- End cover at a pocket tool's tail; it takes the knocks when the tool falls on rock.
- Datum: nose; x to tail, y to back, z outward from the liner.
- Liner edge to match: curve (88,8) (95,6.4) (100,2.3) (101.6,-3) (99.7,-8) (95.5,-11.3), corner R4, then an arc through (70,-9.1) to (45.6,-9.7).
- The neighbouring plastic cover ends at x 88.35, 3 mm high. Its sides draw in toward y 0 by 3% at z 0.9, 11% at 1.65, 24% at 2.25, 45% at 2.7, 68% at 2.93, 88% at 3. The whole handle's outline, from which its crown is shaped, also shortens by the same shares of 9 mm at the tail (x 101.6) and of 2 mm at the nose, in proportion between. The surfaces must run on evenly.
- Liner: 1 mm stainless, joined to this part before the plastic is fitted, with a 2 mm locating hole at (91.5,-6) and a 3 mm hole for the pin at (97.3,-2); nothing but the pin may pass its far face.
- A 2.9 mm pin of 304 stainless at (97.3,-2) is headed on the outside and should not show.
- Sweat, rain. 60,000 a year.

A crowned piece with a peg is slow to mill 60,000 times, so it is metal-injection moulded and polished. The flat back is the parting face and the crown gives the draft. The material is 304, the same as the pin, so the pin's head disappears once both are polished together.

The piece starts at x 88.5, which leaves a 0.15 mm seam to the plastic. Its section follows the plastic's crown up to 3 mm, and toward the tail the top draws in by about 8 mm, so no high corner is left to catch a pocket.

A peg of 1.9 mm fits the liner's 2 mm hole and is 0.8 mm long, 0.2 mm short of the far face. The peg and the pin's hole together fix the position while the piece is spot welded to the liner. The pin's hole is 3 mm and opens to 4.2 mm at the surface, which gives the head a seat.

The model, in CadQuery:

```python
"""Upper rear bolster."""

import cadquery as cq

LENGTH = 101.6
BACK = [(0.7, 7.2), (15, 8.1), (35, 9.3), (56, 10), (75, 9.4), (88, 8), (95, 6.4), (100, 2.3), (LENGTH, -3), (99.7, -8), (95.5, -11.3)]
REAR_BELLY = [BACK[-1], (70, -9.1), (45.6, -9.7)]
FRONT_BELLY = [REAR_BELLY[-1], (25, -7.1), (1, -6.4)]
NOSE = [FRONT_BELLY[-1], (0, 0.5), BACK[0]]
CORNERS = [(BACK[0], 1), (BACK[-1], 4), (REAR_BELLY[-1], 10), (FRONT_BELLY[-1], 1)]
COVER_T = 3
CROWN = [(0, 0), (0.9, 0.03), (1.65, 0.11), (2.25, 0.24), (2.7, 0.45), (2.93, 0.68), (COVER_T, 0.88)]
NOSE_RUN, TAIL_RUN = 2, 9
REAR_SEAM = 88.5
REAR_PEG = (91.5, -6)
PEG = (1.9, 2, 0.8)
END_PIN = (2.9, 3, 4.2)
REAR = (97.3, -2)


def round_corners(blank, corners):
    for point, radius in corners:
        corner = cq.selectors.NearestToPointSelector((*point, COVER_T / 2))
        blank = blank.edges(corner).fillet(radius)
    return blank


def handle_outline():
    outline = cq.Workplane("XY").spline(BACK)
    for _, middle, end in (REAR_BELLY, FRONT_BELLY, NOSE):
        outline = outline.threePointArc(middle, end)
    blank = outline.wire().extrude(COVER_T)
    return round_corners(blank, CORNERS).faces("<Z").val()


def cover():
    """The crowned side of the handle, which two bolsters and a scale share."""
    outline = handle_outline()
    contours = []
    for height, share in CROWN:
        drawn_in = cq.Matrix([[1 - share * (NOSE_RUN + TAIL_RUN) / LENGTH, 0, 0, share * NOSE_RUN],
                              [0, 1 - share, 0, 0],
                              [0, 0, 1, height]])
        contours.append(outline.transformGeometry(drawn_in).outerWire())
    return cq.Workplane(obj=cq.Solid.makeLoft(contours))


def crown_height(body, at):
    line = cq.Edge.makeLine(cq.Vector(*at, -1), cq.Vector(*at, COVER_T + 1))
    return max(vertex.Z for vertex in line.intersect(body.val()).Vertices())


def sunk(d, head, top):
    """The (r, z) corners of a shank that opens to a head at height top, and on past it."""
    return (d / 2, top - (head - d) / 2), (head / 2 + 1, top + 1), (0, top + 1)


def pin_seat(at, sizes, top):
    """A pin's hole through the cover, countersunk in the crown."""
    _, hole, head = sizes
    return (
        cq.Workplane("XZ", origin=(*at, 0))
        .polyline([(0, 0), (hole / 2, 0), *sunk(hole, head, top)])
        .close()
        .revolve(360, (0, 0, 0), (0, 1, 0))
    )


handle_side = cover()
behind_seam = cq.Workplane("YZ", origin=(REAR_SEAM, 0, 0)).rect(LENGTH, LENGTH).extrude(LENGTH)
peg = cq.Workplane("XY").center(*REAR_PEG).circle(PEG[0] / 2).extrude(-PEG[2])

result = (
    handle_side.intersect(behind_seam)
    .cut(pin_seat(REAR, END_PIN, crown_height(handle_side, REAR)))
    .union(peg)
)
```
